- Holds first-aid supplies under a drone and stays with the casualty, so it is used once.
- Contents: 600 g, up to 5 litres; single items up to 120 mm wide and 50 mm thick, packed from above.
- It hangs by a webbing loop up its middle. The loop pulls on a wooden batten, 140 x 20 x 6 mm, glued to the floor inside. The strands stand 11 mm either side of centre at the batten.
- A flat lid, 177 x 143 x 1 mm, is laid on after packing and taped down. It carries no load.
- A paper wrap 0.5 mm thick goes round the four walls.
- Height available: 200 mm.
- Pull on the loop: up to 30 N.
- Short flights, light rain; no long storage outdoors.
- 200 a year with new aircraft.

A box that is left behind must be cheap and light, so I make it from 1 mm card, cut and creased as one cross-shaped blank. It arrives flat and needs only glue.

Folded, it is 181 mm square and 182 mm high, and holds about 5.7 litres. The floor and all four walls come from the one blank, and a glue tab 20 mm wide closes each corner. At the top, short flaps fold inward and stiffen the rim. They leave a mouth 144 mm square, with about 60 mm on each side of the loop for the thickest items.

Two of the flaps lie 1 mm lower than the other two. The lid rests on the lower pair and fits between the upper pair, so it ends up level and tapes down flat.

The load reaches the loop through the batten's glued face. At 30 N over about 2,600 mm² that is 0.012 MPa, little for glued card.

The model, in build123d:

```python
"""Box."""

from build123d import *

BOND = 0.05
BOX = 182
CARD = 1
PAPER = 0.5
BOX_MOUTH = 144
GLUE_TAB = (20, 172)
BOX_SIDE, CREASE = BOX - 2 * PAPER, 2 * CARD
INNER_FLAPS, INNER_SIDE = BOX - CARD - 2 * BOND, BOX_SIDE - 2 * (CARD + 2 * BOND)
CUT = Mode.SUBTRACT

with BuildPart() as box:
    for plane, height, width in ((Plane.XZ, INNER_FLAPS, INNER_SIDE), (Plane.YZ, BOX, BOX_SIDE)):  # walls with the inner flaps, then with the outer ones
        with BuildSketch(plane):
            with Locations((0, height / 2)):
                RectangleRounded(BOX_SIDE, height, CREASE)
                RectangleRounded(BOX_SIDE - 2 * CARD, height - 2 * CARD, CREASE - CARD, mode=CUT)
            with Locations((0, height)):
                Rectangle(BOX_MOUTH, 4 * CARD, mode=CUT)
        extrude(amount=width / 2 - CREASE, both=True)
    with BuildSketch(Plane.XY.offset(INNER_FLAPS / 2)):  # a glue tab closes each corner
        RectangleRounded(BOX_SIDE, INNER_SIDE, CREASE)
        RectangleRounded(BOX_SIDE - 2 * CARD, INNER_SIDE - 2 * CARD, CREASE - CARD, mode=CUT)
        Rectangle(BOX_SIDE - 2 * (CREASE + GLUE_TAB[0]), BOX, mode=CUT)
    extrude(amount=GLUE_TAB[1] / 2, both=True)

result = box.part
```
